- Closes a toy-sized gearbox in a sweeping robot and steadies the upper ends of its shafts.
- Datum: the output shaft's axis; x runs to the motor, heights are from the robot's floor.
- Case: meets the lid at 39.5 mm; 26 mm wide, round about the output shaft and square at x = 67.8. It has screw pilots at (10, 16.5) and (56, -16.5), and 2.65 mm locating holes at (10, -16.5) and (56, 16.5).
- Output shaft: end 2.5 mm thick, top at 46 mm; its gear's hub ends at 41.2 mm.
- Pins: 2 mm, tops at 47.3 mm, at x = 12.44 and 24.38. Their gears end at 42.0 and 44.4 mm.
- Crown gear on the second pin: disc 18.7 mm across, top at 43.45 mm. The motor's pinion pushes its rim up at x = 33 with 0.65 N at stall.
- Motor: 20 mm can with flats 15 mm apart, above and below, 25 mm long, front at x = 41, axis at 39.5 mm. Its nose is 6 mm across and 1.6 mm long, its tail 10 mm across and 2 mm long. Two lugs stand 3 mm out of its back, 7.8 mm to either side of the axis.
- Robot's cover above: stay below 50 mm.
- Yearly need: 200,000.

The lid must hold three shaft ends in line and stop the crown gear from tipping. It is moulded in PA6, which wears well when greased.

Three bosses hang from the roof. The two for the pins have 2.06 mm bores and end 0.05 mm above their gears, so they also limit end float. The third has a 2.7 mm bore in which the output shaft turns.

The pinion pushes the crown gear up almost 9 mm away from its pin, and a short hub alone would let it cock out of mesh. A pad, 1.6 × 4 mm, therefore hangs over that spot, 0.05 mm above the disc.

A bulkhead, two cradle ribs and the end wall clamp the upper half of the motor. Two tapered pegs locate the lid before its two screws go in. The outer walls are 1.5 mm and the roof is 1.6 mm; the top ends at 48.9 mm. The mould parts at the rim, with the core shutting off in the motor's seat.

CAD program (CadQuery, mm):

```python
"""Gear lid."""

from math import radians, sqrt, tan
import cadquery as cq

WALL = 1.6
RIB = 1.3
BLEND = 0.7
DRAFT, RIB_DRAFT = 1, 0.6  # degrees
BOSS_D = 5.6
SCREW_HOLE_D = 2.9
RUN = 0.2
LATCH_GAP = 0.25  # room over the pins' tops, so that they never hold the lid up
PIN_D = 2
MODULE = 0.5
CROWN_TEETH = 32
CROWN_PINION_TEETH = 12
MIDDLE_TEETH = 36
MIDDLE_PINION_TEETH = 10
OUTPUT_TEETH = 40
MESH_IN = 0.06  # the pins stand closer by this, since the teeth push the gears apart through their play
GEAR_LIFT = 0.05
MIDDLE_X = MODULE * (OUTPUT_TEETH + MIDDLE_PINION_TEETH) / 2 - MESH_IN
CROWN_X = MIDDLE_X + MODULE * (MIDDLE_TEETH + CROWN_PINION_TEETH) / 2 - MESH_IN
OUTPUT_Z = 35.2
OUTPUT_HUB = 6
MIDDLE_Z = 34.8
MIDDLE_H = 7.2
CROWN_Z, CROWN_H, CROWN_T, CROWN_FACE = 38.4, 6, 1.2, 1.2
CROWN_ROOT = 2.75
MOTOR_D = 20
MOTOR_FLATS = 15
MOTOR_L = 25
NOSE_D = 6
TAIL_D = 10
LUG_X = 7.8
SPLIT_Z = 39.5
LID_Z = 47.3
CASE_HALF_W = 13
MOTOR_X = 41
CRADLE_XS = (47, 60)
CASE_END = MOTOR_X + MOTOR_L + 0.2 + WALL
CASE_SCREWS, CASE_PEGS, PEG_D = [(10, 16.5), (56, -16.5)], [(10, -16.5), (56, 16.5)], 2.4
SHAFT_D = 3
SHOULDER = 0.25  # the output shaft's radius steps down by this toward its upper end
SEAT_D = SHAFT_D - 2 * SHOULDER
PIN_SPOTS = [(MIDDLE_X, 0), (CROWN_X, 0)]
MIDDLE = [(0, 0)]


def lean(height, taper=DRAFT):
    """How much a drafted feature narrows across, over that height."""
    return 2 * abs(height) * tan(radians(taper))


def drafted(plan, z0, z1, taper=DRAFT, blend=0):
    """Extrudes a plan from height z0 up or down to z1; it has its size at z0 and narrows from there. blend rounds its edges at z1."""
    prism = cq.Workplane("XY").placeSketch(plan).extrude(abs(z1 - z0), taper=taper)
    if blend:
        prism = prism.faces(">Z").edges().fillet(blend)
    if z1 < z0:
        prism = prism.mirror("XY")
    return prism.translate((0, 0, z0))


def rounds(d, spots, z0, z1, taper=DRAFT):
    """Round posts or holes."""
    return drafted(cq.Sketch().push(spots).circle(d / 2), z0, z1, taper)


def blocks(w, l, spots, z0, z1, taper=DRAFT, r=0, blend=0):
    """Ribs, boxes or pockets, w along x and l along y, with corners of radius r."""
    plan = cq.Sketch().push(spots).rect(w, l).reset()
    if r:
        plan = plan.vertices().fillet(r).reset()
    return drafted(plan, z0, z1, taper, blend)


def root_blend(d, spot, z):
    """A fillet round the root of a boss that hangs down from a face at z."""
    r = d / 2 - lean(BLEND) / 2
    mid = BLEND * (1 - sqrt(0.5))
    return (
        cq.Workplane("XZ")
        .moveTo(r + BLEND, 0)
        .threePointArc((r + mid, -mid), (r, -BLEND))
        .lineTo(r - 0.2, -BLEND)
        .lineTo(r - 0.2, 0)
        .close()
        .revolve(360, (0, 0), (0, 1))
        .translate((*spot, z))
    )


def lead_in(d, z, spots=MIDDLE):
    """A chamfer at the mouth of a bore that runs from z up."""
    return rounds(d + 0.5, spots, z, z + 0.4, 40)


def case_plan(inset):
    """Plan of the gear case: round about the output gear, square behind the motor."""
    half = CASE_HALF_W - inset
    length = CASE_END - inset
    return (
        cq.Sketch()
        .circle(half)
        .push([(length / 2, 0)])
        .rect(length, 2 * half)
        .reset()
        .clean()
        .vertices(">X")
        .fillet(2.6 - inset)
        .reset()
    )


def motor_seat(body, far_z):
    """Bulkhead and cradle ribs, from the roof's underside at far_z down, with the motor's room taken out."""
    across = 2 * CASE_HALF_W - WALL
    bulkhead = blocks(WALL, across, [(MOTOR_X - WALL / 2, 0)], far_z, SPLIT_Z, RIB_DRAFT)
    cradle = blocks(RIB, across, [(x, 0) for x in CRADLE_XS], far_z, (far_z + SPLIT_Z) / 2, RIB_DRAFT)
    front = cq.Workplane("YZ", origin=(MOTOR_X, 0, SPLIT_Z))
    back = cq.Workplane("YZ", origin=(CASE_END, 0, SPLIT_Z))
    can = front.placeSketch(
        cq.Sketch().circle(MOTOR_D / 2).rect(2 * MOTOR_D, MOTOR_FLATS, mode="i")
    ).extrude(MOTOR_L)
    nose = front.circle(NOSE_D / 2 + 0.05).extrude(3, both=True)
    tail = back.circle(TAIL_D / 2 + 0.05).extrude(3, both=True)
    # the motor's lugs
    lugs = (
        cq.Workplane("XY", origin=(CASE_END, 0, SPLIT_Z))
        .pushPoints([(0, -LUG_X), (0, LUG_X)])
        .box(6, 2.4, 3.6)
    )
    return body.union(bulkhead).union(cradle).cut(can).cut(nose).cut(tail).cut(lugs)


ears = CASE_SCREWS + CASE_PEGS
lid = drafted(case_plan(0), SPLIT_Z, LID_Z + WALL, blend=BLEND + WALL - 0.1)
lid = lid.union(
    cq.Workplane("XY", origin=(0, 0, SPLIT_Z))
    .pushPoints([(x, y * 0.85) for x, y in ears])
    .slot2D(0.3 * abs(ears[0][1]) + BOSS_D + 0.4, BOSS_D + 0.4, 90)
    .extrude(WALL)
)
lid = lid.cut(drafted(case_plan(WALL - 0.1), SPLIT_Z, LID_Z, blend=BLEND))
lid = motor_seat(lid, LID_Z)
lid = lid.cut(rounds(SCREW_HOLE_D, CASE_SCREWS, SPLIT_Z + WALL, SPLIT_Z, 0))
lid = lid.union(rounds(PEG_D + 0.05, CASE_PEGS, SPLIT_Z, SPLIT_Z - 2.5, 3))

# Upper seats of the pins and of the output shaft
seats = zip(
    PIN_SPOTS + MIDDLE,
    (MIDDLE_Z + MIDDLE_H, CROWN_Z + CROWN_H, OUTPUT_Z + OUTPUT_HUB + 1),
    (PIN_D + 0.06, PIN_D + 0.06, SEAT_D + RUN),
)
for spot, low, d in seats:
    lid = (
        lid.union(rounds(d + 2.3, [spot], LID_Z, low + GEAR_LIFT))
        .union(root_blend(d + 2.3, spot, LID_Z))
        .cut(rounds(d, [spot], low + GEAR_LIFT, LID_Z + LATCH_GAP, 0))
        .cut(lead_in(d, low + GEAR_LIFT, [spot]))
    )

# A greased pad backs the crown gear's disc right over the pinion, so that the gear can't cock out of mesh
pad_x = CROWN_X + MODULE * CROWN_TEETH / 2 + CROWN_FACE / 4
pad_z = SPLIT_Z + CROWN_ROOT + CROWN_T + GEAR_LIFT
lid = lid.union(blocks(WALL, 4, [(pad_x, 0)], LID_Z, pad_z, RIB_DRAFT, r=0.6, blend=0.3))

result = lid
```
